A fin shaft in a vehicle's flooded tail must be drawn out after the tail's shell is on, while its bearings and lever stay in place. This part makes that possible. Measure from the centre of the 50 mm square tube that it crosses.
- Two acetal bushes in the tube's walls: 16.1 mm bore, outer faces at ±30.8 mm.
- Lever: stainless, 16 mm bore, from 31 to 39 mm on one side, with an M5 set screw at 35 mm.
- Fin shaft: stainless, 11.96 mm, right through, with a flat under the set screw.
- Torque 6 N m at most, ±60°, 30°/s.
- Salt water and silt, no grease.
- Ten a year.

The answer is a sleeve: it turns in the bushes and carries the lever, and the fin shaft slides through it.

I turn it from stainless 316, like the lever and the shaft, so that no odd metal sits among them in the salt water. Journal and reamed 12 mm bore are cut in one chucking, because any runout would show at the fin's tip.

The journal is 15.92 mm in 16.1 mm bushes. That loose fit leaves room for the acetal to swell and for some silt. At one end a flange 22 mm across and 3 thick stops against a bush; at the other the lever does. Between them the hub has 0.4 mm of end play.

A 5.1 mm hole at 35 mm lets the lever's set screw pass through the wall onto the shaft's flat. One screw then locks all three, and slackening it frees the shaft.

CAD program (build123d, mm):

```python
"""Stock hub."""

import math
from collections import namedtuple
from build123d import *

POINT = 0.3  # length of a drill's point, in diameters
RUN_OUT = 3  # pitches drilled beyond a blind thread
Drilled = namedtuple("Drilled", "at along d depth blind pitch reamed sink recess", defaults=(False, 0, False, 0, None))
Turned = namedtuple("Turned", "start outside inside chamfer", defaults=((), 0.5))  # steps: (d, to z) or (d, to d, to z)


def polar(r, degrees):
    return (r * math.cos(math.radians(degrees)), r * math.sin(math.radians(degrees)))


def circle_of(r, count, first=0, centre=(0, 0)):
    return [(centre[0] + x, centre[1] + y) for x, y in (polar(r, first + 360 * k / count) for k in range(count))]


def radial(r, z, count, first=0):
    return [((x * r, y * r, z), (-x, -y, 0)) for x, y in circle_of(1, count, first)]


def plain(spots, d, depth, blind=False):
    return [Drilled(at, along, d, depth, blind) for at, along in spots]


def core_of(hole):
    """The drill that opens a hole, and how deep its full diameter goes."""
    if hole.pitch:
        return round(hole.d - hole.pitch + 0.001, 1), hole.depth + RUN_OUT * hole.pitch * hole.blind
    if hole.reamed:
        return round(hole.d - (0.2 if hole.d <= 13 else 0.5), 1), hole.depth + 1.0 * hole.blind
    return hole.d, hole.depth


def face_through(points):
    return Face(Wire.make_polygon([(r, 0, z) for k, (r, z) in enumerate(points) if (r, z) != points[k - 1]]))


def drill(holes):
    """Cuts the holes from the piece that is being built."""
    cutters = []
    for hole in holes:
        r, (core, deep) = hole.d / 2, core_of(hole)
        mouth = [(r, 0)]
        if hole.sink:
            mouth = [(hole.sink / 2, 0), (r, hole.sink / 2 - r)]
        if hole.recess:
            mouth = [(hole.recess[0] / 2, 0), (hole.recess[0] / 2, hole.recess[1]), (r, hole.recess[1])]
        end = [(core / 2, hole.depth), (core / 2, deep), (0, deep + POINT * core)] if hole.blind else [(0, hole.depth)]
        cutter = Solid.revolve(face_through([(0, 0), *mouth, (r, hole.depth), *end]), 360, Axis.Z)
        cutters.append(Plane(hole.at, z_dir=hole.along).location * cutter)
    add(cutters, mode=Mode.SUBTRACT)


def contour(start, steps, chamfer, side):
    """One flank of a turned section as (r, z), with a chamfer on each edge that faces an end. side: 1 outside, -1 inside."""
    points, z = [], start
    for step in steps:
        points += [(step[0] / 2, z), (step[-2] / 2, z := step[-1])]
    out = []
    for k, (r, z) in enumerate(points):
        onward = k % 2 == 0
        beside, rest = (points[k - 1:k], points[:k]) if onward else (points[k + 1:k + 2], points[k + 1:])
        size = min([chamfer, *(0.6 * abs(r - q) for q, _ in beside)])
        if r and size > 0.15 and r == points[k ^ 1][0] and all(side * (r - q) > 0 for q, _ in rest):
            out += [(r - side * size, z), (r, z + size)] if onward else [(r, z - size), (r - side * size, z)]
        elif not out or out[-1] != (r, z):
            out.append((r, z))
    return out


def flanks(shape):
    inside = shape.inside or [(0, shape.outside[-1][-1])]
    return contour(shape.start, shape.outside, shape.chamfer, 1), contour(shape.start, inside, shape.chamfer, -1)


def half_section(shape):
    outside, inside = flanks(shape)
    return face_through(outside + inside[::-1])


SPINE = 50
STOCK_D = 12
HUB_D = 16
TILLER_Z = SPINE / 2 + 6
TILLER_T = 8
TILLER_MIDDLE = TILLER_Z + TILLER_T / 2
HUB = Turned(-TILLER_Z - 3, [(22, -TILLER_Z), (HUB_D - 0.08, TILLER_Z + TILLER_T)], [(STOCK_D, TILLER_Z + TILLER_T)], 0.3)
HUB_HOLES = plain(radial(HUB_D / 2, TILLER_MIDDLE, 1, 270), 5.1, 3.5)
shape = HUB
holes = HUB_HOLES

with BuildPart() as part:
    revolve(half_section(shape), Axis.Z)
    if holes:
        drill(holes)

result = part.part
```
